This part closes the top of a humanoid robot's torso, carries the neck's drive, and takes the hoist when the whole 110 kg robot is lifted. Measure from the neck axis and the drive's output face; the part itself must stay below that face. The drive comes from below: body 64 mm, nose 47 mm across and 7 mm long, six M3 screws and two 4.5 mm clocking screw heads on a 57 mm circle, 19 N m at its peak. The torso's front and back plates stand at ±74 mm and have holes for M4 screws at ±80 mm and 4 mm dowels at ±105 mm, 8 mm below the output face. Four M8 lifting eyes go at ±119 by ±45 mm, four M4 cover screws at ±92 by ±56 mm, and a 22 mm cable grommet 48 mm behind the axis. The torso's cover leaves 140 mm to each side. We build ten robots a year.

Hoisting sets the thickness and the neck drive wants less of it, so one milled 6061 plate gets two levels. It is 13 mm thick at the sides, which gives the eyes 13 mm of thread. Round the neck it is pocketed from below to 6 mm, so the drive's output stands 1 mm proud and its M3 screws still have two diameters of thread.

The eyes sit in strips 22 mm wide, 29 mm from the plates that hold the deck. A quarter of the robot is 270 N, so 7.8 N m. Through the eye's hole the strip has (22 − 8) × 13²/6 = 394 mm³, hence 20 MPa, or 40 if two eyes take everything. Four dowels carry the lift into the plates at 21 MPa in shear.

Two windows of 66 x 96 mm save weight between the neck and the strips. They stop 26 mm short of the front and back edges, where the M4 threads and dowels need solid metal.

The model, in build123d:

```python
"""Torso deck. The origin is on the neck axis, 428 under the drive's output face; y points to the robot's back, z up."""

import math
from collections import namedtuple
from functools import partial
from types import SimpleNamespace
from build123d import *

SHOULDER_X, SHOULDER_Z, SHOULDER_RISE, SHOULDER_ROOT = 315, 382, 12, 100
NECK_Z = 428
LEAD = 0.4  # lead-in chamfer of seats and spigots
WAY = {"x": Vector(1, 0, 0), "y": Vector(0, 1, 0), "z": Vector(0, 0, 1)}
PITCH = {2: 0.4, 2.5: 0.45, 3: 0.5, 4: 0.7, 5: 0.8, 6: 1, 8: 1.25}
CLEARANCE = {2: 2.4, 2.5: 2.9, 3: 3.4, 4: 4.5, 5: 5.5, 6: 6.6, 8: 9}
COUNTERBORE = {"ISO4762": {2: 4.4, 2.5: 5.2, 3: 6.5, 4: 7.6, 5: 9.5, 6: 11, 8: 14}, "ISO7380": {3: 6.5, 4: 8, 5: 10.5, 6: 11.5, 8: 15}}


def across(axis, w):
    """The sketch plane square to an axis at w. Its coordinates are (y, z), (x, z) or (x, y)."""
    return {"x": Plane.YZ.offset(w), "y": Plane.XZ.offset(-w), "z": Plane.XY.offset(w)}[axis]


def shape(points, r=0):
    """A polygon with corners of radius r; a third number gives a corner its own radius."""
    corners = []
    for a, b, c in zip([points[-1], *points[:-1]], points, [*points[1:], points[0]]):
        at, radius = Vector(*b[:2]), b[2] if len(b) > 2 else r
        back, on = Vector(*a[:2]) - at, Vector(*c[:2]) - at
        half = math.radians(back.get_angle(on)) / 2
        if not radius or half > 1.5707:
            corners.append((at,))
            continue
        run = min(radius / math.tan(half), 0.48 * back.length, 0.48 * on.length)
        crown = at + (back.normalized() + on.normalized()).normalized() * (run * math.tan(half) * (1 / math.sin(half) - 1))
        corners.append((at + back.normalized() * run, crown, at + on.normalized() * run))
    return closed(corners)


def closed(corners):
    edges = []
    for this, following in zip(corners, [*corners[1:], corners[0]]):
        edges += [Edge.make_three_point_arc(*this)] if len(this) == 3 else []
        edges.append(Edge.make_line(this[-1], following[0]))
    return Face(Wire(edges))


def disc(d, u=0, v=0):
    return Face(Wire.make_circle(d / 2, Plane((u, v, 0))))


def rect(u0, u1, v0, v1, r=0):
    return shape([(u0, v0), (u1, v0), (u1, v1), (u0, v1)], r)


def circle_of(count, pcd, start=0, u=0, v=0):
    turns = [math.radians(start + 360 * k / count) for k in range(count)]
    return [(u + pcd / 2 * math.cos(t), v + pcd / 2 * math.sin(t)) for t in turns]


def grid(us, vs):
    return [(u, v) for u in us for v in vs]


def pad(axis, w0, w1, *sketches, mode=Mode.ADD, at=Location()):
    """Extrudes sketches along an axis from w0 to w1."""
    way = (Rot(*at.orientation) * Pos(WAY[axis])).position
    extrude([s.moved(at * across(axis, min(w0, w1)).location) for s in sketches], amount=abs(w1 - w0), dir=way, mode=mode)


pocket = partial(pad, mode=Mode.SUBTRACT)


def chamfered(profile):
    """(radius, place) points of a turned profile that is given as (diameter, place) or (diameter, place, chamfer)."""
    points = [Vector(p[0] / 2, p[1]) for p in profile]
    out = []
    for k, (p, at) in enumerate(zip(profile, points)):
        out += [at + (points[n % len(points)] - at).normalized() * p[2] for n in (k - 1, k + 1)] if len(p) > 2 else [at]
    return [(p.X, p.Y) for p in out]


def turned(profile, axis="z", u=0, v=0, mode=Mode.ADD, at=Location()):
    """Revolves a profile about an axis through (u, v)."""
    place = at * Plane(across(axis, 0).from_local_coords((u, v)), z_dir=WAY[axis]).location
    revolve(shape(chamfered(profile)).moved(place * Plane.XZ.location), Axis.Z.located(place), mode=mode)


def bored(axis, mouth, floor, d, u=0, v=0, at=Location()):
    """A bore with a lead-in at its mouth."""
    turned([(0, mouth), (d + 2 * LEAD, mouth), (d, mouth + math.copysign(LEAD, floor - mouth)), (d, floor), (0, floor)], axis, u, v, Mode.SUBTRACT, at)


def spigot(axis, root, tip, d, at=Location()):
    """A spigot or journal with a lead-in at its tip."""
    turned([(0, root), (d, root), (d, tip, LEAD), (0, tip)], axis, at=at)


def sleeve(bore, d, w0, w1, edge=0, mouth=0):
    """The profile of a plain ring, with chamfers outside and in the bore."""
    outer, inner = ((size,) if size else () for size in (edge, mouth))
    return [(bore, w0, *inner), (d, w0, *outer), (d, w1, *outer), (bore, w1, *inner)]


class Bolts(namedtuple("Bolts", "d length way head grip spots kind", defaults=["ISO4762"])):
    """A set of screws that point along way ("-x"), bear at the coordinate head and pass grip before their thread."""

    def places(self):
        ahead = WAY[self.way[1]] * (1 if self.way[0] == "+" else -1)
        return [Plane(across(self.way[1], self.head).from_local_coords(spot), z_dir=-ahead).location for spot in self.spots]

    def opposite(self):
        return self._replace(way=("+" if self.way[0] == "-" else "-") + self.way[1], head=-self.head)


def drilled(bolts, profile, at):
    hole = Solid.revolve(shape(chamfered(profile)).moved(Plane.XZ.location), 360, Axis.Z)
    add([hole.moved(at * place) for place in bolts.places()], mode=Mode.SUBTRACT)


def clear(bolts, sink=0, at=Location()):
    """Clearance holes for a set of screws, with counterbores sink deep."""
    d, wide = CLEARANCE[bolts.d], COUNTERBORE[bolts.kind][bolts.d]
    drilled(bolts, [(0, -bolts.grip), (d, -bolts.grip), (d, 0), *([(wide, 0), (wide, sink)] if sink else []), (0, sink)], at)


def tap(bolts, through=0, at=Location()):
    """Tapped holes for a set of screws: blind, with their core hole, or through a wall of that thickness."""
    d, p, mouth = bolts.d, PITCH[bolts.d], -bolts.grip
    end = mouth - through if through else -bolts.length - 2 * p
    floor = [(0, end)] if through else [(d - p, end), (d - p, end - 2 * p), (0, end - 2 * p)]
    drilled(bolts, [(0, mouth), (d, mouth), (d, end), *floor], at)


def dowel_holes(pins, past=0, at=Location(), play=None):
    """Dowels are laid out like screws. These are their sliding holes along the grip; a blind one goes past the dowel's end."""
    drilled(pins, sleeve(0, pins.d + (play or SEAT), -pins.grip, past), at)


def dowel_seats(pins, at=Location(), point=0.3, through=0):
    """The tight holes in the piece behind the grip: blind, or through a wall of that thickness; point is the drill's cone, by diameter."""
    d, floor = pins.d - TIGHT, -pins.grip - through if through else -pins.length - min(1, pins.d / 4)
    drilled(pins, [(0, -pins.grip), (d, -pins.grip), (d, floor), (0, floor - point * d)], at)


SHOULDER_AXIS = Pos(SHOULDER_X, 0, SHOULDER_Z) * Rot(0, -SHOULDER_RISE, 0)
Roller = namedtuple("Roller", "bore od width pitch roller kn grams")
Motor = namedtuple("Motor", "od stack ends gap bore lead torque grams ridge", defaults=[0])  # ridge: how far a stop stands into the rotor's bore
Gears = namedtuple("Gears", "size ratio torque od width teeth pcd screw count shaft cup boss grams stages", defaults=[None])  # width: what the housings clamp of the ring
Stages = namedtuple("Stages", "output input rim collar pin bore")  # both face widths; the ring between its lugs, and its collar; the planets' hollow pins
Boss = namedtuple("Boss", "d thick bore pcd screw dowels", defaults=[None])
Cap = namedtuple("Cap", "size od high room bridge pin lead_y lead_wide lead_slot window")  # bridge: what the transistors cover of the board; window: half width and inner edge
Socket = namedtuple("Socket", "size kind wide long high x mouth plug pins grams")  # x: from the board's middle; plug: how far it stands out; pins: x from the socket's middle, y from its mouth, hole
Driver = namedtuple("Driver", "name inlet outlet fuse")  # a driver board; fuse: amperes, before an outlet that is smaller than the inlet
ROLLERS = {25: Roller(25, 41, 8, 32.7, 3, 3.83, (29, 21)), 30: Roller(30, 55, 10, 42.1, 3.8, 8.36, (71, 49)), 40: Roller(40, 65, 10, 52, 3.8, 10.6, (93, 67)),
           50: Roller(50, 80, 13, 64.3, 4.9, 20.9, (157, 113)), 70: Roller(70, 100, 13, 84.2, 4.9, 27.7, (200, 150))}
MOTORS = {40: Motor(40, 8, 3.5, 25.5, 17, 1, 0.1, (60, 22)), 70: Motor(70, 10, 5, 51, 40, 1.8, 0.75, (193, 72)), 85: Motor(85, 13, 5.5, 63, 51, 1.8, 1.4, (334, 112), 1),
          100: Motor(100, 15, 6, 75, 62, 1.8, 2.4, (507, 179), 1), 150: Motor(150, 14, 5, 116, 104, 2.6, 5, (930, 253), 1)}
BALLS = {"686": (6, 13, 5), "6800": (10, 19, 5), "6801": (12, 21, 5), "6802": (15, 24, 5), "6805": (25, 37, 7)}
JST_PA = Socket("small", "JST PA, 4 poles, keyed and latching, 250 V 3 A", 10, 8, 5.8, 5.5, 22.5, 5, [(x, -6.8, 0.8) for x in (3, 1, -1, -3)], 0.4)
XT30 = Socket("large", "XT30 (2+2), keyed, 500 V 15 A, 30 A for a minute", 14, 12, 5.4, 7.7, 37, 15, [(-4.3, -10, 2), (0.7, -10, 2), (4.6, -11, 0.8), (4.6, -9, 0.8)], 2)
XT60 = Socket("heavy", "XT60 (2+2), keyed, 500 V 30 A, 60 A for a minute", 20, 12, 8.2, 9.2, 35.5, 16, [(-5.8, -9.5, 2.8), (1.4, -9.5, 2.8), (7.2, -10.5, 0.8), (7.2, -8.5, 0.8)], 4)
SMALL_CAP = Cap("small", 50, 7.5, 38, (-9, 9, -11.2, -2.8), 1, 16.5, 7.5, 3.4, (11.5, 13.5))
LARGE_CAP = Cap("large", 80, 8, 67, (-18, 18, -17.8, -3), 2, 30, 12, 4.4, (20.2, 22.5))
SMALL, LARGE = Driver("small", JST_PA, JST_PA, 0), Driver("large", XT30, XT30, 0)
HEAVY = Driver("heavy", XT60, XT30._replace(x=XT60.x), 15)
SEAT = 0.02
SLIDE = 0.05
EASY = 0.15
TIGHT = 0.02
DOWEL_PLAY = 0.03  # of the dowels that stand far apart and carry load, on the largest outputs
NOSE_FLANGE = 3
PILOT = 2
CAP_SCREW = 2.5
BRAKE_HIGH = 9
BRAKE_PCD = 48
STAGE_PLATE = 2
STAGE_GAP = 0.5
ENCODER_ROOM = 3.5
STOCK_LENGTHS = (4, 5, 6, 8, 10, 12, 14, 16, 18, 20, 22, 25, 30, 35, 40, 45, 50, 55, 60)


def screws(d, way, head, grip, most, spots, kind="ISO4762"):
    """The longest stock screws that engage no more than most."""
    return Bolts(d, max(n for n in STOCK_LENGTHS if n <= grip + most + 1e-6), way, head, grip, spots, kind)


def drive_size(name, od, nose, face, lip, seat, roller, motor, balls, gears, mount, out, dowels, pilot, rating, cap=LARGE_CAP, driver=LARGE, brake=False,
               hollow=0, lead_y=0, wall=5, wall_boss=0, ring_dowel=0, square=0):
    """One size of drive. Its output face is z = 0 and its body lies below; the depths follow from the parts.
    wall: between gears and motor; wall_boss thickens it inside the winding. square: the size across four flats, with the screws in the corners."""
    m = SimpleNamespace(**locals())
    m.roller, m.motor, m.ball, m.wave = ROLLERS[roller], MOTORS[motor], BALLS[balls], bool(gears.boss)
    m.barrel = m.motor.od + 10
    m.z_split, m.z_roller = -seat - NOSE_FLANGE, -lip - m.roller.width
    m.z_ring = m.z_roller - PILOT - gears.cup
    m.z_wall = m.z_ring - gears.width
    m.z_well = m.z_wall if m.wave else m.z_ring - gears.stages.output - STAGE_PLATE - gears.stages.input - 2 * STAGE_GAP  # where the gears end
    m.back = PILOT - m.z_wall  # depth of the gear housing's rear face
    m.z_floor, m.z_boss, m.z_hub = m.z_wall - wall, m.z_wall - wall - wall_boss, m.z_well - wall
    m.z_stack = m.z_floor - 1 - m.motor.ends
    m.z_shield = m.z_stack - m.motor.stack - m.motor.ends - 1
    m.z_rim, m.z_back = m.z_shield - PILOT, m.z_shield - 4  # the motor housing's rim, and the rear face of the shield's flange
    m.z_board = m.z_shield - (BRAKE_HIGH + 3 if brake else 2) - ENCODER_ROOM
    m.long = cap.high - m.z_board
    m.spigot = hollow or gears.od
    m.seal = face + 2 * (lip - 1)
    m.free = 0 if m.wave else lip + PILOT  # a link's screws pass the flange of a planetary drive and hold in its carrier
    m.bite = 1.6 * out[0] if m.wave else m.roller.width - PILOT
    m.mount_spots, m.out_spots = circle_of(mount[2], mount[1], 180 / mount[2]), circle_of(6, out[1], 30)
    if square:
        m.mount_spots = [spot for turn in (-9, 9) for spot in circle_of(mount[2] // 2, mount[1], 45 + turn)]
    m.out_threads = Bolts(out[0], m.free + m.bite, "-z", 0, m.free, m.out_spots)
    m.out_dowels = Bolts(dowels[0], dowels[1], "-z", dowels[2], dowels[2], circle_of(2, dowels[3]))
    m.nose_bolts = Bolts(CAP_SCREW, 8, "-z", -seat, NOSE_FLANGE, circle_of(2, mount[1], 45 if square else 0))  # they keep the drive shut, and their heads clock it in a collar
    ring_bite = wall + wall_boss + 0.5 if wall_boss else min(wall - 0.5, 1.6 * gears.screw)
    top = m.z_split if hollow else m.z_roller  # heads and dowels stay below it; button heads leave a planetary drive floors of 2.5 to 4.5
    head = m.z_ring + 2 if m.wave else m.z_wall - ring_bite + screws(gears.screw, "-z", 0, top - 0.6 * gears.screw - m.z_wall, ring_bite, []).length
    m.ring_bolts = screws(gears.screw, "-z", head, head - m.z_wall, ring_bite, circle_of(gears.count, gears.pcd, 30 * m.wave), "ISO4762" if m.wave else "ISO7380")
    in_ring = 12 - min(6, top - m.z_ring - 0.5)
    m.ring_dowels = ring_dowel and Bolts(ring_dowel, 12, "+z", m.z_ring - in_ring, in_ring, [spot for s in (1, -1) for spot in circle_of(2, gears.pcd, s * (45 if square else 15))])
    if m.wave:
        boss = gears.boss
        m.cup_bolts = screws(boss.screw, "+z", m.z_roller - PILOT - boss.thick, boss.thick + 2 * PILOT, 1.7 * boss.screw, circle_of(6, boss.pcd))
    m.cup_dowels = m.wave and boss.dowels and m.cup_bolts._replace(d=boss.dowels[0], length=boss.dowels[1], spots=circle_of(2, boss.dowels[2], 90))
    m.one_cap = cap.od == m.barrel  # the cap's screws hold the end shield too
    sunk = -m.long + CAP_SCREW + 0.5
    m.cap_bolts = screws(CAP_SCREW, "+z", sunk, (m.z_rim if m.one_cap else m.z_board) - sunk, 6.5, circle_of(4, cap.od - 5.5, 45))
    m.shield_bolts = screws(CAP_SCREW, "+z", m.z_back, m.z_rim - m.z_back, 5, circle_of(4, m.barrel - 5, 45))
    m.brake_bolts = Bolts(CAP_SCREW, 12, "+z", m.z_shield - 3 - BRAKE_HIGH, BRAKE_HIGH, circle_of(2, BRAKE_PCD))
    return m


W14 = drive_size("W14", 64, 47, 31, 4, 7, 25, 40, "686", Gears(14, 100, 10, 50, 6, 35.6, 44, 2.5, 6, 6, 19, Boss(23, 3, 11, 17, 3), (45, 18, 27)), (3, 57, 6), (3, 19), (2.5, 5, 2.5, 26), 10, (7, 19, 180), SMALL_CAP, SMALL, wall=6)
W25 = drive_size("W25", 116, 88, 62, 6, 13, 50, 85, "6801", Gears(25, 100, 87, 85, 10, 63.5, 75, 4, 12, 11, 22, Boss(40, 5, 20, 30, 6, (4, 16, 28)), (210, 84, 126)), (5, 105, 6), (6, 40), (4, 10, 4, 44), 20, (87, 204, 180), brake=True, wall=7, ring_dowel=4)
W32 = drive_size("W32", 132, 108, 80, 6, 13, 70, 100, "6801", Gears(32, 160, 178, 110, 14, 81.3, 100, 4, 12, 11, 28, Boss(52, 5, 26, 40, 6, (6, 20, 40)), (450, 170, 270)), (5, 121, 8), (6, 58), (6, 20, 7, 58), 30, (178, 320, 120),
                 brake=True, wall=10, ring_dowel=4, square=116)
P150 = drive_size("P150", 160, 108, 80, 6, 13, 70, 150, "6802", Gears(116, 25, 200, 116, 18, 95, 109.5, 4, 12, 10, 2, None, (336, 860, 22), Stages(15, 3.5, 104, 101, 20, 16)),
                  (6, 134, 8), (8, 54), (6, 20, 5, 54), 30, (118, 396, 336), driver=HEAVY, hollow=154, lead_y=66, wall_boss=2, ring_dowel=4)
SCREW_HEADS = {"ISO4762": {2: (3.8, 1.5), 2.5: (4.5, 2), 3: (5.5, 2.5), 4: (7, 3), 5: (8.5, 4), 6: (10, 5), 8: (13, 6)}, "ISO7380": {3: (5.7, 2), 4: (7.6, 2.5), 5: (9.5, 3), 6: (10.5, 4), 8: (14, 5)}}


def point(place, *p):
    return [round(c, 4) for c in (place * Pos(*(p or (0, 0, 0)))).position]


def heading(place, way):
    vector = WAY[way[1]] * (1 if way[0] == "+" else -1) if isinstance(way, str) else Vector(way).normalized()
    return [round(c, 7) for c in (place * Pos(vector)).position - place.position]


class Seat:
    """Where a drive sits in a link: its output face is at that point and looks that way, and its plug lies toward plug."""

    def __init__(self, m, way, at, plug, grip, kind="ISO4762"):
        z, y = Vector(heading(Location(), way)), Vector(heading(Location(), plug))
        self.m, self.place, d = m, Plane(at, x_dir=y.cross(z), z_dir=z).location, m.mount[0]
        self.out = screws(m.out[0], "-z", grip, grip + m.free, m.bite, m.out_spots, kind)  # the driven link, grip thick, onto the output
        self.rear = screws(d, "-z", -m.seat, m.back - m.seat, 2 * d, m.mount_spots)  # through the gear housing into a link behind it
        if m.wave:  # through the gear housing into a link round the nose
            self.front = screws(d, "+z", -m.back, m.back - m.seat, m.seat - 1, m.mount_spots)
        else:  # through a link round the nose into the gear housing
            self.front = screws(d, "-z", -1 - d, -1 - d - m.z_split, 8, m.mount_spots)

    def hub(self, sink=0, at=None, past=0.6):
        """Spigot, screw holes and dowel holes of the driven link; those go past the dowels' ends."""
        at = self.place if at is None else at
        spigot("z", 0, -PILOT, self.m.pilot - SLIDE, at)
        clear(self.out, sink, at)
        dowel_holes(self.m.out_dowels, past, at, DOWEL_PLAY if self.m in (W32, P150) else SEAT)

    def nose(self):
        """The bore for the nose, and two holes for the heads that clock it."""
        bored("z", -self.m.seat, -1, self.m.nose, at=self.place)
        pocket("z", -self.m.seat, -1, *(disc(SCREW_HEADS["ISO4762"][CAP_SCREW][0] + 0.2, *spot) for spot in self.m.nose_bolts.spots), at=self.place)

    def collar(self, under=0):
        """Bore and screw holes of a link round the nose."""
        self.nose()
        if self.m.wave:
            tap(self.front, self.m.seat - 1, self.place)
        else:
            clear(self.front, self.m.mount[0] + under, self.place)

    def cradle(self, through=0):
        """Bore and tapped holes of a link round the motor."""
        bored("z", -self.m.back, -self.m.long - 1, self.m.barrel + EASY, at=self.place)
        tap(self.rear, through, self.place)


CAGE_Y = 74
FLOOR_TOP = 58
TRAY_Z = 212
DECK_Z = 414
NECK_YAW = Seat(W14, "+z", (0, 0, NECK_Z), "+y", 4)
ROOT_BACK = -SHOULDER_ROOT - W25.back


def root_spots(s, *zs):
    return [(s * p[0], p[2]) for p in (point(SHOULDER_AXIS, ROOT_BACK - 5, 0, z) for z in zs)]


CAGE = {"floor": (grid((-108, -30, 30, 108), [FLOOR_TOP + 6]), grid((-99, 99), [FLOOR_TOP + 6])),
        "tray": (grid((-80, 80), [TRAY_Z + 4]), grid((-100, 100), [TRAY_Z + 4])), "deck": (grid((-80, 80), [DECK_Z + 6]), grid((-105, 105), [DECK_Z + 6])),
        **{side: (root_spots(s, -50, -38, 38, 50), root_spots(s, -26, 26)) for side, s in (("left", 1), ("right", -1))}}
CAGE_BOLTS = Bolts(4, 12, "+y", -CAGE_Y - 2, 2, [spot for spots, _ in CAGE.values() for spot in spots])
CAGE_DOWELS = Bolts(4, 12, "+y", -CAGE_Y - 5, 5, [spot for _, spots in CAGE.values() for spot in spots])
EYE_SPOTS = grid((-119, 119), (-45, 45))
CHEST_TOP_BOLTS = Bolts(4, 10, "-z", NECK_Z + 1, 2, grid((-92, 92), [-56]))
NECK_PORT, NECK_PORT_Y = 22, 48


def cage_threads(at=Location()):
    tap(CAGE_BOLTS, at=at)
    tap(CAGE_BOLTS.opposite(), at=at)
    dowel_seats(CAGE_DOWELS, at)
    dowel_seats(CAGE_DOWELS.opposite(), at)


top = NECK_Z - 1
with BuildPart() as deck:
    pad("z", DECK_Z, top, rect(-130, 130, -CAGE_Y, CAGE_Y))
    pocket("z", DECK_Z, NECK_Z - W14.seat, rect(-70, 70, -66, 66, 12))
    pocket("z", DECK_Z, top, *(disc(8, *spot) for spot in EYE_SPOTS), disc(NECK_PORT, 0, NECK_PORT_Y), *(rect(s * 42, s * 108, -48, 48, 12) for s in (1, -1)))  # M8 for eye bolts DIN 580
    NECK_YAW.collar()
    cage_threads()
    for turn in (0, 180):
        tap(CHEST_TOP_BOLTS, top - DECK_Z, Rot(0, 0, turn))

result = deck.part
```
